Mud thrown up by a track would land on the hoses and cylinders of a pump robot. This is the top of the guard over its right-hand track.

Datum: x = 0 midway between the track's end wheels, y = 0 on the robot's centre line, z = 0 at the ground.
- The belt runs from y = 455 to 735, with its lugs' tops at z = 470. It turns round end wheels at x = ±697.5, at an outer radius of 235 mm, and the rear one can move 25 mm back.
- Three brackets support the part at z = 506.5, at x = -645, 112 and 662. Each has M8 threads at y = 361 and 671.
- Side skirts are welded below both long edges and end at z = 423.
- Room: y from 306 to 750.
- It carries only itself, its skirts and mud.
- Wet, and hosed down after use; 60 a year.

The deck has to stay clear of a moving belt and survive mud and hosing without paint to chip, so it is 304 sheet. It is laser-cut flat with its screw holes, then both ends are rolled down, which needs no press tool.

Sheet of 2.5 mm is enough because the skirts stiffen both long edges. The deck is 435 mm wide, from y = 315 to 750, and so overhangs the belt by 15 mm outside. Its underside runs 36.5 mm above the lugs.

The flat part is 1,580 mm long. Each end curves down at a radius of 205 mm through 54.5°, which drops the tip 86 mm, level with the skirts' lower edge. The ends throw spray down and leave no sharp front edge at hand height. Overall length is 1,914 mm. The six holes are 10 mm for M8 screws, which allows for brackets that are welded and not quite in place.

The part in build123d (millimetres):

```python
"""Right fender deck."""

import math
from functools import cache
from build123d import *

HALF_W = 750
DECK_Z = 509
DECK_T = 2.5
DECK_IN = 315
DECK_FLAT = 790
DECK_R = 205
DECK_SWEEP = 54.5
BRACKET_X = (-645, 112, 662)
BRACKET_SCREW_Y = (361, 490, 671)
HOSE_SLOT = (512, 623)
SLOT_WIDE = 64
SLOT_R = 14
DECK_SLOT_Y = -372


def polar(r, degrees, about=(0, 0)):
    return about[0] + r * math.cos(math.radians(degrees)), about[1] + r * math.sin(math.radians(degrees))


def hose_slot(grow=0):
    with BuildSketch() as flat:
        RectangleRounded(HOSE_SLOT[1] - HOSE_SLOT[0] + 2 * grow, SLOT_WIDE + 2 * grow, SLOT_R + grow)
    return flat.sketch


def fender_curve(radius):
    """The deck's line at a radius, from the front tip over the top to the rear tip."""
    front, rear = (-DECK_FLAT, DECK_Z - DECK_R), (DECK_FLAT, DECK_Z - DECK_R)
    with BuildLine() as line:
        CenterArc(front, radius, 90, DECK_SWEEP)
        Line(polar(radius, 90, front), polar(radius, 90, rear))
        CenterArc(rear, radius, 90, -DECK_SWEEP)
    return line.line


def fender_deck(s, holes, slot=False):
    tips = [[polar(r, 90 - e * DECK_SWEEP, (e * DECK_FLAT, DECK_Z - DECK_R)) for r in (DECK_R, DECK_R - DECK_T)] for e in (-1, 1)]
    with BuildPart() as deck:
        with BuildSketch(Plane.XZ.offset(-s * (HALF_W + DECK_IN) / 2)):
            with BuildLine():
                add(fender_curve(DECK_R))
                add(fender_curve(DECK_R - DECK_T))
                for tip in tips:
                    Line(*tip)
            make_face()
        extrude(amount=(HALF_W - DECK_IN) / 2, both=True)
        with BuildSketch(Plane.XY.offset(DECK_Z)):
            for x, y, d in holes:
                with Locations((x, y)):
                    Circle(d / 2)
            if slot:
                with Locations((sum(HOSE_SLOT) / 2, DECK_SLOT_Y)):
                    add(hose_slot())
        extrude(amount=-DECK_T, mode=Mode.SUBTRACT)
    return deck.part


DECK_SCREWS = {-1: [(BRACKET_X[0], -y) for y in BRACKET_SCREW_Y[::2]] + [(BRACKET_X[2], -BRACKET_SCREW_Y[0])], 1: [(x, y) for x in BRACKET_X for y in BRACKET_SCREW_Y[::2]]}


@cache
def make_right_fender_deck():
    return fender_deck(1, [(*p, 10) for p in DECK_SCREWS[1]])


result = make_right_fender_deck()
```
